Design the link between shoulder and elbow of a welding robot, 400 a year; the two axes are parallel, 610 mm apart. Both reducer outputs end in one plane, the datum: at the shoulder Ø130 with twelve M10 on an 88 mm circle and a 5 mm pin on 110, at the elbow Ø94 with twelve M8 on 68 and a pin on 80. Screws go in from the opposite side, where a 25 mm harness and a 16 mm welding cable also enter at the shoulder, run along the link and leave at the elbow. The screws' heads bear on steel rings, 5 mm thick and 20 mm wide. Each output holds grease: a 36 × 2.5 mm O-ring round its centre seals it to the link, and an M6 nipple feeds it through the hub. Sheet covers, each on six M4 screws, close the side where the cables enter, and an M6 screw earths the link. Peak torque is 1,300 N m at the shoulder and 612 at the elbow, and every kilogram loads the shoulder motor. Travel (−42° to +155° from upright, ±80° at the elbow) ends against 34 mm sleeved pins on the reducer side, reaching 1 mm past the datum: one 109 mm below the shoulder axis, one 84 mm ahead of the elbow's. Expect spatter.

The link has to be light, stiff and hollow, so it is a closed box sand cast in A356 and aged to T6, with 8 mm walls. At its waist the box is about 103 by 81 mm. The shoulder's 1,300 N m puts roughly 20 MPa on it, so stiffness and casting set the wall, not strength.

An opening over each hub carries the single core in the mould. Later it admits the screws, the harness and the cutter that faces the screw seats. Each hub has a 3 mm recess that centres it on the reducer, and 18 mm of metal under the screws. The steel rings have to be there: an M10 head, tightened to 38 kN, would press about 360 MPa into the bare alloy, which yields near 200, and the ring brings that down to about 100. A reamed hole takes the pin.

Two lugs at each end reach 17 mm back past the datum to meet the sleeved pins, 2° beyond the travel. They stand on wider roots, because they take the full peak torque. Inside, tapped pads hold the clips for harness and cable. Both openings' rims lie in one plane, so one cut faces them.

The model, in build123d:

```python
"""Lower arm, from the shoulder (J2) to the elbow (J3).
The origin lies on the shoulder's axis; z runs to the elbow, x ahead, and y away from the reducers, whose outputs end at y = 95, the datum."""

import functools
import math
from bisect import bisect
from itertools import accumulate
from build123d import *

ARM = 610  # J2 to J3
J2_RANGE, J3_RANGE = (-42, 155), (-80, 80)
STOCK = 3  # machining stock on castings
DRAFT = 1.5
LEAD = 0.5  # lead-in chamfer
JIG_POINT = 118  # of the drill jigs' twist drills
PITCH = {3: 0.5, 4: 0.7, 5: 0.8, 6: 1, 8: 1.25, 10: 1.5, 12: 1.75, 16: 2}
TAP_DRILL = {3: 2.5, 4: 3.3, 5: 4.2, 6: 5, 8: 6.8, 10: 8.5, 12: 10.2}
TAP_DEPTH = {3: 8, 4: 10, 5: 12, 6: 14, 8: 18, 10: 21, 12: 24}
CLEARANCE = {3: 3.4, 4: 4.5, 5: 5.5, 6: 6.6, 8: 9, 10: 11, 16: 18}
UP = (0, 0, 1)
DOWN = (0, 0, -1)
NEAR = (0, -1, 0)
FAR = (0, 1, 0)
FRONT = (1, 0, 0)
OVER = Rot(180, 0, 0)


def at(point, way):
    """A place on a face, with its z along that way."""
    return Location(Plane(point, FAR if way[0] else FRONT, way))


def circle_of(place, diameter, count, start=0):
    return [place * Rot(0, 0, start + 360 * k / count) * Pos(diameter / 2, 0, 0) for k in range(count)]


def radial(place, angle, radius, height):
    """A place on a drum round that place's z, looking outward."""
    return place * Rot(0, 0, angle) * at((radius, 0, height), FRONT)


def lifted(places, height):
    return [place * Pos(0, 0, height) for place in places]


def flipped(places, depth=0):
    """The other mouths of holes that are so deep."""
    return [place * Pos(0, 0, -depth) * OVER for place in places]


def polar(radius, angle):
    return radius * math.cos(math.radians(angle)), radius * math.sin(math.radians(angle))


def rounded(*corners):
    """An anticlockwise outline of (x, y, radius) corners, as the circles that it runs round; hollow ones have a negative radius."""
    circles = []
    for k, (x, y, radius) in enumerate(corners):
        a, b = ((Vector(*corners[i % len(corners)][:2]) - Vector(x, y)).normalized() for i in (k - 1, k + 1))
        centre = Vector(x, y) + (a + b) * (radius / abs(a.cross(b).Z))
        circles.append((centre.X, centre.Y, math.copysign(radius, b.cross(a).Z)))
    return circles


def oblong(x0, x1, y0, y1, radius):
    return rounded((x0, y0, radius), (x1, y0, radius), (x1, y1, radius), (x0, y1, radius))


def tangents(circles, inset=0):
    """The straight runs of such an outline."""
    runs = []
    for (x0, y0, r0), (x1, y1, r1) in zip(circles, circles[1:] + circles[:1]):
        way = math.atan2(y1 - y0, x1 - x0) + math.asin((r0 - r1) / math.hypot(x1 - x0, y1 - y0))
        out = Vector(math.sin(way), -math.cos(way))
        runs.append((Vector(x0, y0) + out * (r0 - inset), Vector(x1, y1) + out * (r1 - inset)))
    return runs


def contour(circles, inset=0):
    runs, edges = tangents(circles, inset), []
    for (a, b), (c, _) in zip(runs, runs[1:] + runs[:1]):
        edges += [Edge.make_line(a, b), Edge.make_tangent_arc(b, b - a, c)]
    return Wire(edges)


def slab(circles, plane, height, back=0, inset=0, edge=0, draft=DRAFT):
    """An outline drawn out of its plane by height, and backward by back, with draft both ways and rounded edges."""
    solid = Solid.make_loft([contour(circles, inset + abs(z) * math.tan(math.radians(draft))).moved(Pos(0, 0, z)) for z in sorted({-back, 0, height})], ruled=True)
    if not draft:
        solid = Solid.extrude(Face(contour(circles, inset).moved(Pos(0, 0, -back))), (0, 0, back + height))
    if edge:
        rims = solid.edges().group_by(Axis.Z)
        solid = solid.fillet(edge, [*(rims[-1] if height else []), *(rims[0] if back else [])])
    return solid.moved(Location(plane))


def side(y):
    """The plane of side outlines (x, z) at that y; it looks to the near side."""
    return Plane.XZ.offset(-y)


def turned(section):
    """A half section of (r, z) or (r, z, corner radius), turned about z."""
    with BuildPart() as part:
        with BuildSketch(Plane.XZ) as half:
            with BuildLine():
                Polyline(*[point[:2] for point in section], close=True)
            make_face()
            for r, z, radius in (point for point in section if len(point) > 2):
                fillet(half.vertices().sort_by_distance((r, z, 0))[0], radius)
        revolve(axis=Axis.Z)
    return part.part


def rod(diameter, low, high, bore=0):
    return turned([(bore / 2, low), (diameter / 2, low), (diameter / 2, high), (bore / 2, high)])


def post(diameter, height, edge=2, draft=DRAFT):
    """A round boss or pocket with draft, standing on z = 0."""
    top = diameter / 2 - height * math.tan(math.radians(draft))
    return turned([(0, 0), (diameter / 2, 0), (top, height, edge), (0, height)])


def put(solid, places, mode=Mode.ADD):
    add([place * solid for place in places], mode=mode)


def drilled(places, diameter, depth, above=STOCK + 1):
    put(rod(diameter, -depth, above), places, Mode.SUBTRACT)


def tapped(places, size, depth=None):
    """Blind threads: the tap drill goes three pitches further, and ends in its point."""
    depth, core = depth or TAP_DEPTH[size], TAP_DRILL[size] / 2
    floor = depth + 3 * PITCH[size]
    put(turned([(0, 1), (size / 2, 1), (size / 2, -depth), (core, -depth), (core, -floor), (0, -floor - core * math.tan(math.radians(20)))]), places, Mode.SUBTRACT)


def reamed(places, diameter, depth, point=140):
    """Blind holes for pins; they end in the drill's point."""
    put(turned([(0, 1), (diameter / 2, 1), (diameter / 2, -depth), (0, -depth - diameter / 2 / math.tan(math.radians(point / 2)))]), places, Mode.SUBTRACT)


def dowel_hole(pin):
    """Diameter and depth in the link that the pin slips into."""
    return pin[0], pin[1] / 2 + 1


def lead_ins(steps):
    """The steps of a bore that have room for a lead-in: diameter, depth of the mouth, width of the ledge, length."""
    before = [(999, 0), *steps]
    return [(d, top, (wider - d) / 2, depth - top) for (wider, top), (d, depth) in zip(before, steps) if wider - d >= 8 and depth - top >= 3]


def bored(place, steps, faced=0, above=STOCK + 1):
    """A stepped bore of (diameter, depth); its mouth is faced to a diameter."""
    section, top = [(0, above)] + ([(faced / 2, above), (faced / 2, 0)] if faced else [(steps[0][0] / 2 + LEAD, above)]), 0
    for diameter, depth in steps:
        led = any(diameter == step[0] for step in lead_ins(steps))
        section += [(diameter / 2 + LEAD, -top), (diameter / 2, -top - LEAD)] if led else [(diameter / 2, -top)]
        section.append((diameter / 2, -depth))
        top = depth
    put(turned(section + [(0, -top)]), [place], Mode.SUBTRACT)


def faced(place, circles=None, above=STOCK + 1, inset=0):
    """Takes the stock off a face: within an outline, or all that stands above it."""
    put(slab(circles or oblong(-900, 900, -900, 900, 10), Plane.XY, above, inset=inset, draft=0), [place], Mode.SUBTRACT)


def section(x, y0, y1, z0, z1, fullness, mid):
    """An outline across x, widest at mid: an ellipse at fullness 2, nearly square at 6. Both halves lean in by the draft."""
    y, half, edges = (y0 + y1) / 2, (y1 - y0) / 2, []
    for high in (z1 - mid, z0 - mid):
        lean = min(math.tan(math.radians(DRAFT)) * abs(high), 0.6 * half) * min(fullness - 2, 1)
        turns = [k * math.pi / 400 for k in range(401)]
        rise = [abs(math.sin(t)) ** (2 / fullness) if 0 < k < 400 else 0 for k, t in enumerate(turns)]
        fine = [Vector(x, y + (half - lean * r) * math.copysign(abs(math.cos(t)) ** (2 / fullness), math.cos(t)), mid + high * r) for t, r in zip(turns, rise)]
        run = [0, *accumulate((b - a).length for a, b in zip(fine, fine[1:]))]
        spots = [(bisect(run, s := run[-1] * k / 12) - 1, s) for k in range(1, 12)]
        points = [fine[0], *(fine[i] + (fine[i + 1] - fine[i]) * ((s - run[i]) / (run[i + 1] - run[i])) for i, s in spots), fine[-1]]
        ways = [Vector(0, -lean, way * high).normalized() * (run[-1] / 12) for way in (1, -1)]
        edges.append(Edge.make_spline(points, ways, parameters=list(range(13)), scale=False))
    return Wire(edges)


def barrel_end(row, depth):
    """Rows that close an end like the barrel of a joint."""
    x, y0, y1, z0, z1, fullness, mid = row
    y, rows = (y0 + y1) / 2, []
    for f in (0.12, 0.2, 0.3, 0.4, 0.5, 0.6, 0.7, 0.8, 0.87, 0.93, 0.97, 0.99, 1):
        g = 1 - (1 - f) ** 4 * 1.3
        rows.append((x + depth * (1 - math.sqrt(1 - f * f)), y + (y0 - y) * f, y + (y1 - y) * f, mid + (z0 - mid) * g, mid + (z1 - mid) * g, fullness, mid))
    return rows


def even(rows, count):
    """Rows at even steps, on curves that pass through the given ones and never overshoot them."""
    steps = [math.hypot(b[0] - a[0], max(abs(v - u) for u, v in zip(a[1:5], b[1:5]))) for a, b in zip(rows, rows[1:])]
    rates = [[(v - u) / h for u, v in zip(a, b)] for a, b, h in zip(rows, rows[1:], steps)]
    slopes = [rates[0], *([2 * p * q / (p + q) if p * q > 0 else 0 for p, q in zip(a, b)] for a, b in zip(rates, rates[1:])), rates[-1]]
    out = []
    for i in range(count):
        s, k = i * sum(steps) / (count - 1), 0
        while k < len(steps) - 1 and s > steps[k]:
            s, k = s - steps[k], k + 1
        t, h = s / steps[k], steps[k]
        out.append([(1 + 2 * t) * (1 - t) ** 2 * a + t * (1 - t) ** 2 * h * p + t * t * (3 - 2 * t) * b + t * t * (t - 1) * h * q for a, b, p, q in zip(rows[k], rows[k + 1], slopes[k], slopes[k + 1])])
    return out


def sculpted(rows, mid, count, wall=0, barrels=None):
    """A smooth upright body through rows of (z, rear x, front x, near y, far y, fullness), parted at y = mid; with wall, the room inside it."""
    rows = [(*row, mid) for row in rows]
    if wall:
        pairs = [(rows[max(k - 1, 0)], rows[min(k + 1, len(rows) - 1)]) for k in range(len(rows))]
        rows = [(r[0], *(r[i] + wall * math.hypot(1, (b[i] - a[i]) / (b[0] - a[0])) * (1 if i % 2 else -1) for i in range(1, 5)), *r[5:]) for r, (a, b) in zip(rows, pairs)]
    if barrels:
        low, high = (radius - wall for radius in barrels)
        rows = barrel_end((rows[0][0] - low, *rows[0][1:]), low) + rows[1:-1] + barrel_end((rows[-1][0] + high, *rows[-1][1:]), -high)[::-1]
    return Solid.make_loft([Plane((0, 0, 0), UP, FAR) * section(*row) for row in even(rows, count)])


LARGE_PIN, SMALL_PIN = (5, 16), (3, 8)  # pressed half way into the reducer; they clock it in both links
J2_UNIT = dict(od=183, flange=(0, 18), pcd=168, count=16, screw=8, body=151, back=24, out=45, out_d=130, out_pcd=88, out_count=12, out_screw=10, bore=26, core=30, tip=8, stub=(38, 34), ratio=145.61, pin=LARGE_PIN, pin_pcd=110)
J3_UNIT = dict(od=133, flange=(0, 16), pcd=122, count=16, screw=5, body=110, back=18, out=45, out_d=94, out_pcd=68, out_count=12, out_screw=8, bore=26, core=30, tip=8, stub=(38, 40), ratio=101, pin=LARGE_PIN, pin_pcd=80)
J5_UNIT = dict(od=79, flange=(-6, 0), pcd=71, count=8, screw=3, body=62, back=6, out=19, out_d=44, out_pcd=23, out_count=6, out_screw=4, bore=8, core=14, tip=12, stub=(8, 20), ratio=80, pin=SMALL_PIN, pin_pcd=34)
PILOT = 3  # depth of the recess that takes a reducer's output
CORD = 2.5
CORD_DEPTH = 2
CARRIER_RING = 36
BUFFER_D = 34
OVERRUN = 2
ZERO_HOLE = (4, 4)  # each axis has a reamed hole in both its links; at zero, pins set in them stand in line and take a slotted gauge
BOND_THREAD = 10


def output_holes(face, unit):
    return circle_of(face, unit["out_pcd"], unit["out_count"], 30 if unit is J5_UNIT else 0)


def output_dowel(seat, unit):
    """Between two screws of the output, looking out of the driven link."""
    return seat * Rot(0, 0, 0 if unit is J5_UNIT else 180 / unit["out_count"]) * Pos(unit["pin_pcd"] / 2, 0, unit["out"]) * OVER


SEAT_Y = 50
J2_STOP_R, J3_STOP_R = 109, 84
ARM_PARTING, ARM_WALL, ARM_FACE, HUB_Y, HATCH_Y = 138, 8, SEAT_Y + J2_UNIT["out"] - PILOT, 113, 183  # places along y, and the wall's thickness
ARM_ROWS = [(0, -90, 88, 98, 182, 5), (56, -104, 68, 98, 182, 4.5), (88, -108, 48, 98, 182, 4), (126, -108, 26, 98, 181, 3.5), (166, -107, 6, 97, 180, 3.2), (210, -107, -4, 97, 179, 3),
            (300, -108, -5, 97, 178, 3), (400, -106, -2, 97, 176, 3), (450, -100, 7, 97, 175, 3), (497, -89, 21, 97, 174, 3.3), (545, -79, 42, 98, 174, 4), (ARM, -70, 70, 98, 174, 5)]
ARM_HUBS = (88, 70)
ARM_RIB = rounded((-62, 110, 6), (-36, 110, 6), (-42, 230, 400), (-35, 380, 400), (-12, 510, 6), (-41, 510, 6), (-61, 385, 400), (-66, 230, 400))
ARM_PADS = [rounded((-70, 60, 8), (4, 60, 8), (0, 119, 8), (-70, 123, 8)), [(-36, 518, 17), (-18, 522, 15)]]
HATCHES = [[(0, 0, 70), (-40, 112, 40)], [(-32, 510, 38), (0, ARM, 59)]]
HATCH_RIM = 13
HATCH_SPOTS = [[tuple(contour(hatch, 6.5).position_at((k + 0.5) / 6))[:2] for k in range(6)] for hatch in HATCHES]
HATCH_HOLES = [[at((x, HATCH_Y, z), FAR) for x, z in spots] for spots in HATCH_SPOTS]
LUG_R, LUG_Y, LUG_BACK, LUG_ROOT_Y = 13, 78, 18, 98  # each lug is drawn out behind the face that meets the buffer, and stands on a wider root
J2_LUG, J3_LUG = (OVERRUN + math.degrees(math.asin((LUG_R + BUFFER_D / 2) / radius)) for radius in (J2_STOP_R, J3_STOP_R))
ARM_LUGS = [(0, J2_STOP_R, 180 - J2_RANGE[1] - J2_LUG, -1), (0, J2_STOP_R, 180 - J2_RANGE[0] + J2_LUG, 1),
            (ARM, J3_STOP_R, 90 - J3_RANGE[1] - J3_LUG, -1), (ARM, J3_STOP_R, 90 - J3_RANGE[0] + J3_LUG, 1)]  # hub, radius, angle and the side of its back
ARM_PAD_HOLES, ARM_PAD_T = [at((x, ARM_FACE - 2, z), NEAR) for x, z in ((-30, 107), (-55, 102), (-31, 514))], 24
ARM_GATE = at((0, ARM_PARTING, -90), DOWN)
J2_HUB, J3_HUB = at((0, ARM_FACE, 0), NEAR), at((0, ARM_FACE, ARM), NEAR)
J2_WEB, J3_WEB = at((0, HUB_Y, 0), FAR), at((0, HUB_Y, ARM), FAR)
HUB_RIM, HUB_RECESS = 18, (CARRIER_RING + 2 * CORD, PILOT + CORD_DEPTH)
J2_CARRIER, J3_CARRIER = at((0, SEAT_Y, 0), FAR), at((0, SEAT_Y, ARM), FAR)
ARM_DOWELS = [output_dowel(J2_CARRIER, J2_UNIT), output_dowel(J3_CARRIER, J3_UNIT)]
LOAD_RING_W = 20
ARM_BOND = J2_WEB * Pos(0, 19)  # earth screw
ARM_ZEROS = [radial(J2_WEB, 0, 88, 12), radial(J3_WEB, -60, 69.7, 12)]  # J2 and J3


@functools.cache
def arm_body():
    with BuildPart() as arm:
        add(sculpted(ARM_ROWS, ARM_PARTING, 40, barrels=ARM_HUBS))
        add(slab(ARM_RIB, side(102), 9, inset=-4, draft=25))
        for pad in ARM_PADS:
            add(slab(pad, side(120), 120 - ARM_FACE + 2, edge=2, draft=3))
        for hub, unit in ((J2_HUB, J2_UNIT), (J3_HUB, J3_UNIT)):
            put(post(unit["out_d"] + HUB_RIM, 30), lifted([hub], 2 - 30))
        for hatch in HATCHES:
            add(slab(hatch, side(150), 0, HATCH_Y + STOCK - 150, inset=-1))
        for z, radius, angle, back in ARM_LUGS:
            angles = sorted((angle, angle + back * math.degrees(LUG_BACK / radius)))
            lug = lambda inward, size: [(*tuple(Vector(0, z) + polar(radius - inward, 90 - a))[:2], size) for a in angles]
            add(slab(lug(5, LUG_R)[::-1] + lug(15, LUG_R), side(ARM_PARTING), ARM_PARTING - LUG_Y, 10, edge=3))
            add(slab(lug(5, LUG_R + 3)[::-1] + lug(32, LUG_R + 8), side(ARM_PARTING), ARM_PARTING - LUG_ROOT_Y, 14, edge=3))  # its flared root
        add(slab(oblong(-20, 20, ARM_GATE.position.Z - 2, -70, 4), side(ARM_PARTING), 18, 4, edge=2))
    return arm.part


@functools.cache
def arm_room():
    """The inside of the lower arm, with the hatches by which screws and harness go in."""
    with BuildPart() as room:
        add(sculpted(ARM_ROWS, ARM_PARTING, 40, ARM_WALL, ARM_HUBS))
        for web, unit in ((J2_WEB, J2_UNIT), (J3_WEB, J3_UNIT)):
            put(post(unit["out_pcd"] + 28, 22), lifted([web], 2 - 22), Mode.SUBTRACT)
        put(post(22, ARM_PAD_T, 5), flipped(ARM_PAD_HOLES), Mode.SUBTRACT)
        put(post(11, 19, 4), flipped(sum(HATCH_HOLES, [])), Mode.SUBTRACT)
        for hatch in HATCHES:
            add(slab(hatch, side(210), 60, inset=HATCH_RIM - 1))
    return room.part


@functools.cache
def arm_casting():
    with BuildPart() as arm:
        add(arm_body())
        add(arm_room(), mode=Mode.SUBTRACT)
    return arm.part


with BuildPart() as arm:
    add(arm_casting())
    for hub, web, unit in ((J2_HUB, J2_WEB, J2_UNIT), (J3_HUB, J3_WEB, J3_UNIT)):
        bored(hub, [(unit["out_d"], PILOT), HUB_RECESS], faced=unit["body"] + 4)
        drilled([web], unit["out_pcd"] + LOAD_RING_W + 2, 0)
        drilled(output_holes(web, unit), CLEARANCE[unit["out_screw"]], HUB_Y - ARM_FACE)
        drilled([web], 6, HUB_Y - ARM_FACE)  # grease nipple
    drilled(ARM_PAD_HOLES, 6, ARM_PAD_T + 1)
    faced(at((0, HATCH_Y, 0), FAR))
    faced(ARM_GATE)
    tapped(sum(HATCH_HOLES, []), 4)
    tapped([ARM_BOND], 6, BOND_THREAD)
    reamed(ARM_DOWELS, *dowel_hole(LARGE_PIN))
    reamed(ARM_ZEROS, *ZERO_HOLE, JIG_POINT)

result = arm.part
```
